The power switches on a robot joint's drive board need a path for their heat, past a spinning brake, to the aluminium motor carrier below.

Datum: the joint's axis, with z = 0 on the carrier's back.
- Board underside at z = 15 mm. The hot parts lie over x −14 to 21 mm, y −23.5 to −41.5 mm.
- A soft pad, 3 mm thick, goes between them and this part.
- Brake star: radius 33.85 mm, up to z = 7.3 mm, spinning.
- Brake hub: radius 22 mm, from z = 8.3 to 13.6 mm, spinning.
- M3 threads in the carrier at (−9, −38.5) and (14, −38.5).
- At most 1 K per watt from pad to carrier.
- 3,000 a year.

The heat has to step over the star and stay clear of the hub, so the section is an upside-down L. A foot 8 mm thick stands outside the star at y −35 to −43 mm, and a shelf reaches inward to y −23.5 mm. The top is at 12 mm, which leaves the pad its 3 mm.

The shelf is 3.5 mm thick. Its underside passes 1.2 mm above the star, and its edge stays 1.5 mm from the hub. Even if all the heat entered at the shelf's tip, the path gives 0.0115 / (200 × 0.035 × 0.0035) = 0.47 K/W, plus 0.21 K/W down the foot. That makes about 0.7 and leaves 0.3 K/W for the joint under the foot.

The section is constant, so it is an extruded profile in 6063, which conducts well, sawn to 35 mm to cover all the hot parts. Two M3 screws go down through the foot. Their heads are countersunk, so the pad lies flat over them.

The part in CadQuery (millimetres):

```python
"""Large heat bridge."""

import cadquery as cq

CLEAR = {2.5: 2.9, 3: 3.4, 4: 4.5, 5: 5.5, 6: 6.6, 8: 9, 10: 11}
SUNK_HEAD = 2.24  # ISO 10642: head over thread
BRIDGE_X, BRIDGE_Y, BRIDGE_SCREWS = (-14, 21), (-23.5, -35, -43), [(-9, -38.5), (14, -38.5)]
BRIDGE_H, SHELF_T = 12, 3.5


def bridge_section():
    """(y, z): the foot stands outside the star, and the shelf reaches over it."""
    edge, inner, outer = BRIDGE_Y
    return [(outer, 0), (inner, 0), (inner, BRIDGE_H - SHELF_T), (edge, BRIDGE_H - SHELF_T), (edge, BRIDGE_H), (outer, BRIDGE_H)]


result = (
    cq.Workplane("YZ")
    .workplane(offset=BRIDGE_X[0])
    .polyline(bridge_section())
    .close()
    .extrude(BRIDGE_X[1] - BRIDGE_X[0])
    .faces(">Z")
    .workplane(origin=(0, 0, BRIDGE_H))
    .pushPoints(BRIDGE_SCREWS)
    .cskHole(CLEAR[3], SUNK_HEAD * 3, 90)
)
```
